On each side of a carton closer, a bent 12 mm stainless rod reaches in from the wall and folds a long flap down. This piece holds the rod to the wall.

- The wall is flat and upright, with two M6 threads side by side, 56 mm apart. The rod starts midway between them, square to the wall.
- The rod's tip ends 165 mm out from the wall, 190 mm along it and 77 mm lower. The flap pushes up on it with up to 30 N.
- Cartons vary, so a fitter must be able to set the rod's height by 6 mm up or down and lock it there.
- Card dust and damp.
- 40 a year.

Height setting decides the shape. The two screw holes become upright slots, 18.6 x 6.6 mm, which give an M6 screw 12 mm of travel. The plate is 84 x 36 mm, so 8.7 mm of metal remains above and below each slot.

The rod fits a 12.3 mm hole in the middle and is welded there. A plate 6 mm thick gives it a socket half its own diameter deep. With 0.3 mm of play the rod can still lean about 3 degrees there, or up to 13 mm at its tip, which lies 263 mm away, so a jig must hold it square during welding, with its bend turned the right way.

The flap's 30 N has two effects. Out from the wall it levers 30 x 0.165 = 5 N m, which the plate's upper edge takes at least 12 mm from the screws, whatever the height setting: at most about 210 N in each. Along the wall it twists with 5.7 N m, or 102 N up at one slot and down at the other. Half the push itself adds 15 N, so the worse slot takes about 117 N. Tightened M6 screws with washers hold that by friction. Laser-cut 304 welds to the rod and needs no coating.

The part in CadQuery (millimetres):

```python
"""Plough foot. ."""

import cadquery as cq

CLEAR = {2.5: 2.9, 3: 3.4, 4: 4.5, 5: 5.5, 6: 6.6, 8: 9, 10: 11, 12: 13.5}

PLOUGH_SCREW_X = 28
HEIGHT_SET = 12  # the screws' travel in their slots
PLOUGH_D = 12
PLOUGH_FOOT_T = 6

foot = (
    cq.Workplane("XY")
    .rect(2 * (PLOUGH_SCREW_X + 14), 36)
    .extrude(PLOUGH_FOOT_T)
    .edges("|Z")
    .fillet(6)
)
foot = foot.cut(cq.Workplane("XY").circle((PLOUGH_D + 0.3) / 2).extrude(PLOUGH_FOOT_T))
foot = foot.cut(
    cq.Workplane("XY")
    .pushPoints([(-PLOUGH_SCREW_X, 0), (PLOUGH_SCREW_X, 0)])
    .slot2D(CLEAR[6] + HEIGHT_SET, CLEAR[6], 90)
    .extrude(PLOUGH_FOOT_T)
)

result = foot
```
